We need a 229 mm long housing behind a press head, guiding a crosshead that stops the screw turning. Datum: ram axis; x points away from the motor, which starts at x = −52.9. Height limit 105.

- Crosshead sweeps 55.1 mm diameter. At home it stands 16 to 36 from the rear end and needs grease there.
- Two steel rails, 30 x 14 x 228, backs at y = ±41, with M4 threads at (−11.5, +y) and (11.5, −y), 22 from the rear. Torque 50 N m.
- Front flange: 5 mm dowels at (42, −17) and (−36, 0), 8 proud; 13 mm screw heads at (−35, ±32), 8 high, tightened with the housing off. Two more screws are sunk in open 14 mm counterbores at (35, ±32).
- M6 tie rods at (±21, ±34) clamp the housing between flange and end cap.
- Sensor lead enters at (38.9, 21.6) and leaves by an M12 socket at (42, 0).

Oily shop air; 400 a year.

Almost everything here runs the full length: tunnel, rail seats, rod holes and cable way. One extrusion die forms them all, leaving the ends and a few holes to machine. 6063-T6 extrudes well in such a section.

The tunnel is 56 mm. The rail seats are 30.4 x 14.4, with 2.2 mm lips that hold the rails outward and 4 mm of wall behind for countersunk M4 screws. Two 15 mm flutes clear the flange screw heads. A 14 mm wide channel joins lead and socket. The section ends at x = −44, 8.9 mm from the motor.

The torque leaves through the dowels, 80 mm apart: 50 / 0.08 = 630 N each. One sits in a 5 mm hole, the other in a 5.02 x 7 slot that absorbs spacing errors. An M10 plug hole 23 from the rear opens onto the crosshead at home. It is in the face away from the motor, x = 54: on the other side neither a screwdriver nor a grease gun fits into the 8.9 mm between housing and motor. At y = −18 it reaches the tunnel 33 mm in, with 6 mm of wall to the cable way.

CAD program (CadQuery, mm):

```python
"""Screw housing."""

import math
import cadquery as cq

LEAD_IN = 0.5
EDGE_BREAK = 0.4  # on cut edges that a hand meets
CLEARANCE_HOLE = {3: 3.4, 4: 4.5, 5: 5.5, 6: 6.6, 8: 9, 10: 11}
DOWEL_SLOT = (0.02, 2)  # the second dowel of a pair stands in a slot that points at the first: so much wider and longer than the dowel
FLANGE_SCREWS_NEAR = [(-35, 32), (-35, -32)]
DOWEL_HOLE = 9
PLUG_THREAD = 10
PLUG_SEAT = 17
FLANGE_AT = -155
HOUSING_AT = -384
HOUSING_LENGTH = FLANGE_AT - HOUSING_AT
HOUSING_NEAR, HOUSING_HEIGHT, HOUSING_CORNER, HOUSING_BEVEL = -44, 90, 10, 0.8
HOUSING_FAR = 54
FLUTE_D, FLUTE_EDGE, FLUTE_LIP = 15, -29.5, 4  # the flutes clear the heads of the flange screws
TUNNEL_D = 56
SIDE_VOIDS, SIDE_VOID = [(38, 35), (38, -35)], (21, 10, 4.5)
TIE_RODS = [(i * 21, j * 34) for i, j in ((1, 1), (-1, 1), (-1, -1), (1, -1))]
HOUSING_DOWELS, HOUSING_DOWEL = [(42, -17), (-36, 0)], (5, 16)
SOCKET_X, CABLE_WAY, CABLE_WAY_END = 42, 14, (40, 17)  # the way spans from the socket to the lead's hole, and keeps clear of the flange screw's open counterbore
PLUG_Z, PLUG_Y, PLUG_SINK = 23, -18, 4  # the way in to grease the guide, from the side away from the motor; it passes below the cable way
RAIL = (30, 14)
RAIL_Y = 27
RAIL_PLAY = 0.4
RAIL_LIP = 2.2
RAIL_SCREW_X, RAIL_SCREW_Z, SUNK_HEAD = -11.5, 22, 9  # a countersunk M4 holds each rail's rear end


def flute(x, y):
    """The open corner around the head of a flange screw."""
    side = math.copysign(1, y)
    r = FLUTE_D / 2
    rise = math.sqrt(r**2 - (FLUTE_EDGE - x) ** 2)
    return (
        cq.Workplane("XY")
        .moveTo(2 * HOUSING_NEAR, y - side * r)
        .lineTo(x, y - side * r)
        .threePointArc((x + r, y), (FLUTE_EDGE, y + side * rise))
        .lineTo(FLUTE_EDGE, side * HOUSING_HEIGHT)
        .lineTo(2 * HOUSING_NEAR, side * HOUSING_HEIGHT)
        .close()
        .extrude(HOUSING_LENGTH)
    )


def housing_voids():
    """A tunnel for the screw, seats with lips for the guide rails, a cable way in the back."""
    seat = [side + RAIL_PLAY for side in RAIL]
    tunnel = (
        cq.Workplane("XY")
        .circle(TUNNEL_D / 2)
        .extrude(HOUSING_LENGTH)
        .union(cq.Workplane("XY").rect(seat[0] - 2 * RAIL_LIP, 2 * RAIL_Y).extrude(HOUSING_LENGTH))
    )
    seat_y = RAIL_Y + RAIL[1] - seat[1] / 2
    seats = cq.Workplane("XY").pushPoints([(0, seat_y), (0, -seat_y)]).rect(*seat).extrude(HOUSING_LENGTH)
    side_voids = (
        cq.Workplane("XY")
        .pushPoints(SIDE_VOIDS)
        .rect(*SIDE_VOID[:2])
        .extrude(HOUSING_LENGTH)
        .edges("|Z")
        .fillet(SIDE_VOID[2])
    )
    end_x, end_y = CABLE_WAY_END
    cable_way = (
        cq.Workplane("XY", origin=((SOCKET_X + end_x) / 2, end_y / 2, 0))
        .slot2D(
            math.hypot(end_x - SOCKET_X, end_y) + CABLE_WAY,
            CABLE_WAY,
            math.degrees(math.atan2(end_y, end_x - SOCKET_X)),
        )
        .extrude(HOUSING_LENGTH)
    )
    return [tunnel.union(seats), side_voids, cable_way]


# the extruded profile
housing = (
    cq.Workplane("XY", origin=(HOUSING_NEAR, 0, 0))
    .box(HOUSING_FAR - HOUSING_NEAR, HOUSING_HEIGHT, HOUSING_LENGTH, centered=(False, True, False))
    .edges("|Z and >X")
    .fillet(HOUSING_CORNER)
)
for x, y in FLANGE_SCREWS_NEAR:
    housing = housing.cut(flute(x, y))
housing = housing.edges("|Z").edges("<X").fillet(FLUTE_LIP)
housing = housing.edges("|Z").filter(lambda e: abs(e.Center().x - FLUTE_EDGE) < 0.01).fillet(1)
housing = housing.faces(">Z").edges().chamfer(HOUSING_BEVEL)
housing = housing.faces("<Z").edges().chamfer(EDGE_BREAK)
for void in housing_voids():
    housing = housing.cut(void)

# the slot for the second of two dowels; it takes up the scatter of their distance, and its flanks stop the turn about the first
(x0, y0), (x1, y1) = HOUSING_DOWELS
housing = (
    housing.faces(">Z")
    .workplane(origin=(x1, y1, 0))
    .slot2D(
        HOUSING_DOWEL[0] + DOWEL_SLOT[1],
        HOUSING_DOWEL[0] + DOWEL_SLOT[0],
        math.degrees(math.atan2(y1 - y0, x1 - x0)),
    )
    .cutBlind(-DOWEL_HOLE)
)
housing = housing.edges(
    cq.selectors.BoxSelector(
        (x1 - HOUSING_DOWEL[0], y1 - HOUSING_DOWEL[0], HOUSING_LENGTH - 0.1),
        (x1 + HOUSING_DOWEL[0], y1 + HOUSING_DOWEL[0], HOUSING_LENGTH + 0.1),
    )
).chamfer(LEAD_IN)

housing = (
    housing.faces(">Z")
    .workplane(origin=(0, 0, 0))
    .pushPoints(HOUSING_DOWELS[:1])
    .cskHole(HOUSING_DOWEL[0], HOUSING_DOWEL[0] + 2 * LEAD_IN, 90, DOWEL_HOLE)
)
housing = (
    housing.faces(">Z")
    .workplane(origin=(0, 0, 0))
    .pushPoints(TIE_RODS)
    .cskHole(CLEARANCE_HOLE[6], CLEARANCE_HOLE[6] + 2 * LEAD_IN, 90)
)
for plane, side in (("ZX", 1), ("XZ", -1)):
    spot = (side * RAIL_SCREW_X, side * HOUSING_HEIGHT / 2, RAIL_SCREW_Z)
    housing = (
        housing.copyWorkplane(cq.Workplane(plane, origin=spot))
        .pushPoints([(0, 0)])
        .cskHole(CLEARANCE_HOLE[4], SUNK_HEAD, 90, RAIL[1])
    )
housing = (
    housing.copyWorkplane(cq.Workplane("YZ", origin=(HOUSING_FAR, PLUG_Y, PLUG_Z)))
    .pushPoints([(0, 0)])
    .cboreHole(PLUG_THREAD, PLUG_SEAT, PLUG_SINK, HOUSING_FAR)
)

result = housing
```
